Between the printed film and the circuit board of a sealed keypad lies a bonding layer, 1,000 a year. From the keypad's middle, four keys of 17 mm are at (±64, ±20) and four of 14.5 mm at (±25, -20), (0, -5) and (0, -35). Under each is a snap dome, 12 mm across and 0.65 mm high, on the board; above it the film has a pillow 0.5 mm high. Keys should click at 2 to 4 N, and air under a pressed key needs somewhere to go, though wiping with ethanol must not let liquid in. The board is 172 mm wide, with its top edge bowed to R615.5 at y = 50.5 and its lower edge to R295.5 at y = -47.5; its corners are R5.5 above and R11.5 below. A window pane, 85 x 24.5 mm, is centred at y = 21.

The layer must bond everywhere except where the film has to move. Clear adhesive PET, 0.2 mm thick, is cut on a steel-rule die to the board's outline.

The thickness follows from the dome: 0.2 mm plus the 0.5 mm pillow leaves 0.05 mm over a dome 0.65 mm high, so a key has almost no dead travel and does not press on its dome at rest.

Each key opening is 6 mm wider than its pillow, 23 or 20.5 mm. The free 3 mm ring lets the film bend; bonded right up to the pillow, it would stiffen the key and dull the click.

Tracks 3 mm wide join all eight openings. A pressed key pushes its air under the other seven, and no track reaches the edge, so the keypad stays closed to liquid. The window opening is 86 x 25.5 mm, 0.5 mm clear of the pane all round. The narrowest web, below the lowest key, is 2.2 mm.

The model, in CadQuery:

```python
"""Key spacer. Adhesive film. It leaves the key film free round each pillow, so that the dome's click is felt; tracks let a pressed key's air out."""

import math

import cadquery as cq

PAD_W, PAD_TOP, PAD_TOP_R, PAD_LOW, PAD_LOW_R, PAD_CORNERS = 181, 55, 620, -52, 300, (10, 16)
SPACER_T = 0.2
PAD_MARGIN = 4.5
KEY_X, KEY_Y, KEY_D, ARROW_X, ARROW_Y, ARROW_D = 64, 20, 17, 25, 15, 14.5
KEYS = [(x, y, KEY_D) for x in (KEY_X, -KEY_X) for y in (-KEY_Y, KEY_Y)] + [(x, y - KEY_Y, ARROW_D) for x, y in ((-ARROW_X, 0), (ARROW_X, 0), (0, ARROW_Y), (0, -ARROW_Y))]
KEY_FREE = 3
AIR_TRACK = 3
WINDOW_Y = 21
PANE = (85, 24.5)


def keypad(thickness, inset=0):
    x = PAD_W / 2 - inset
    top_y = PAD_TOP - PAD_TOP_R + math.sqrt((PAD_TOP_R - inset) ** 2 - x**2)
    low_y = PAD_LOW + PAD_LOW_R - math.sqrt((PAD_LOW_R - inset) ** 2 - x**2)
    return (
        cq.Workplane("XY")
        .moveTo(-x, top_y)
        .threePointArc((0, PAD_TOP - inset), (x, top_y))
        .lineTo(x, low_y)
        .threePointArc((0, PAD_LOW + inset), (-x, low_y))
        .close()
        .extrude(thickness)
        .edges("|Z").edges(">Y").fillet(PAD_CORNERS[0] - inset)
        .edges("|Z").edges("<Y").fillet(PAD_CORNERS[1] - inset)
    )


spacer = keypad(SPACER_T, PAD_MARGIN)
for x, y, d in KEYS:
    spacer = spacer.cut(cq.Workplane("XY").center(x, y).circle(d / 2 + KEY_FREE).extrude(SPACER_T))

key_tracks = cq.Workplane("XY").pushPoints([(-KEY_X, 0), (KEY_X, 0)]).rect(AIR_TRACK, 2 * KEY_Y).extrude(SPACER_T)
cross_track = cq.Workplane("XY").center(0, -KEY_Y).rect(2 * KEY_X, AIR_TRACK).extrude(SPACER_T)
arrow_track = cq.Workplane("XY").center(0, -KEY_Y).rect(AIR_TRACK, 2 * ARROW_Y).extrude(SPACER_T)
window = (
    cq.Workplane("XY")
    .center(0, WINDOW_Y)
    .rect(PANE[0] + 1, PANE[1] + 1)
    .extrude(SPACER_T)
    .edges("|Z")
    .fillet(1.5)
)

result = spacer.cut(key_tracks).cut(cross_track).cut(arrow_track).cut(window)
```
